- Carries one corner of a 5.3 t rail cart; 120 a year.
- Datum: the middle between two bearing housings, whose faces stand 55 mm to either side. The pads they hang from stand 50 mm to either side, and the wheel turns between those too.
- The rails are 15 kg/m, with a head about 43 mm wide. The rail head's inner face is 15 mm inboard of the datum. The wheel needs 5 mm of side play and must be guided from the inside only. The groove there takes a flange up to 25 mm high.
- The axle's centre is 150 mm above the rail head.
- The axle has a 65.07 mm seat, with a collar 45 mm inboard of the datum, and a key 18 x 11 x 70 mm sunk 7 mm into it.
- Load: 13 kN usually, 28 kN on uneven track. Drive torque up to 660 Nm, when the other driven wheel has no grip.
- Rail joints and grinding dust; brass current shoes use the same rails.

The axle height fixes the tread at 300 mm. The flange is 25 mm thick and 20 mm high, and lies inboard with its root 5 mm from the rail. That leaves 65 mm of tread. At 90 mm overall, the wheel clears each housing by 10 mm and the pads above by 5 mm.

On a 35 mm wide contact, 28 kN gives 0.418 x √(28,000 x 210,000 / (35 x 150)) = 442 MPa. I therefore use G42CrMo4, quenched and tempered to about 37 HRC.

Turning this from a solid disc would waste the hollows on both sides, and forging dies don't pay at 120 a year. It is sand cast, with a 30 mm web, 4 degrees of draft and 10 mm fillets. The hub is 110 mm across at its faces.

Tread, flange and faces are turned, the keyway broached and the 65 mm bore ground last, for a 0.07 mm press fit. Four 20 mm holes pass through the web.

The model, in build123d:

```python
"""Wheel. Single flange; the axis is Z, the flange toward -Z."""

import math
from collections import namedtuple
from build123d import *

BOTTOM = (Align.CENTER, Align.CENTER, Align.MIN)
Drill = namedtuple("Drill", "at along d depth tapped reamed", defaults=(False, False))
RAIL_Z = 20
TREAD_D = 300
FLANGE_D = TREAD_D + 2 * RAIL_Z
WHEEL_W = 90
WHEEL_FLANGE = 25
RIM_BORE, HUB_D, WEB_T, WHEEL_DRAFT = 236, 110, 30, 4
WEB_HOLE, WEB_HOLE_R = 20, 87
SEAT_D = 65
WHEEL_KEY = (18, 11, 70, 7)  # DIN 6885 A: width, height, length, depth in the shaft


def drill(holes):
    """Drills the part in hand."""
    for hole in holes:
        with Locations(Plane(hole.at, z_dir=hole.along)):
            Cylinder(hole.d / 2, hole.depth, align=BOTTOM, mode=Mode.SUBTRACT)


def outline(corners):
    """A polygon on XY; a third number rounds that corner."""
    with BuildSketch() as sketch:
        with BuildLine():
            Polyline(*[c[:2] for c in corners], close=True)
        make_face()
        for c in corners:
            if len(c) > 2:
                fillet(sketch.vertices().sort_by_distance((c[0], c[1], 0))[0], c[2])
    return sketch.sketch


def half_section(corners):
    """Radius and height of each corner of a piece that is turned about Z."""
    return Plane.XZ * outline(corners)


def keyway_top(key, d):
    return d / 2 - key[3] + key[1] + 0.4


def keyway(key, d, length):
    """Cuts a bore along Z with its keyway on the +Y side."""
    Cylinder(d / 2, length, mode=Mode.SUBTRACT)
    Box(key[0], keyway_top(key, d), length, align=(Align.CENTER, Align.MIN, Align.CENTER), mode=Mode.SUBTRACT)


FLANGE_ROOT = WHEEL_FLANGE - WHEEL_W / 2
WHEEL_LEAN = (WHEEL_W - WEB_T) / 2 * math.tan(math.radians(WHEEL_DRAFT))
WEB_HOLES = [Drill((WEB_HOLE_R * math.cos(a), WEB_HOLE_R * math.sin(a), WEB_T / 2), (0, 0, -1), WEB_HOLE, WEB_T) for a in (k * math.pi / 2 for k in range(4))]
WHEEL_TYRE = [(FLANGE_D / 2, -WHEEL_W / 2, 3), (FLANGE_D / 2, FLANGE_ROOT - 4, 6), (TREAD_D / 2, FLANGE_ROOT, 6),
              (TREAD_D / 2, WHEEL_W / 2 - 3), (TREAD_D / 2 - 3, WHEEL_W / 2)]


def wheel_dish(side, stock=0):
    """The cast hollow between hub and rim, outward; stock lengthens its walls."""
    face, lean = side * (WHEEL_W / 2 + stock), WHEEL_LEAN + stock * math.tan(math.radians(WHEEL_DRAFT))
    hub, rim = HUB_D / 2 + WHEEL_LEAN, RIM_BORE / 2 - WHEEL_LEAN
    return [(hub - lean, face), (hub, side * WEB_T / 2, 10), (rim, side * WEB_T / 2, 10), (rim + lean, face)]


r, face = SEAT_D / 2, WHEEL_W / 2
with BuildPart() as part:
    revolve(half_section([(r + 1.5, -face), *wheel_dish(-1), *WHEEL_TYRE, *reversed(wheel_dish(1)), (r + 1.5, face), (r, face - 1.5), (r, 1.5 - face)]), Axis.Z)
    keyway(WHEEL_KEY, SEAT_D, WHEEL_W)
    drill(WEB_HOLES)

result = part.part
```
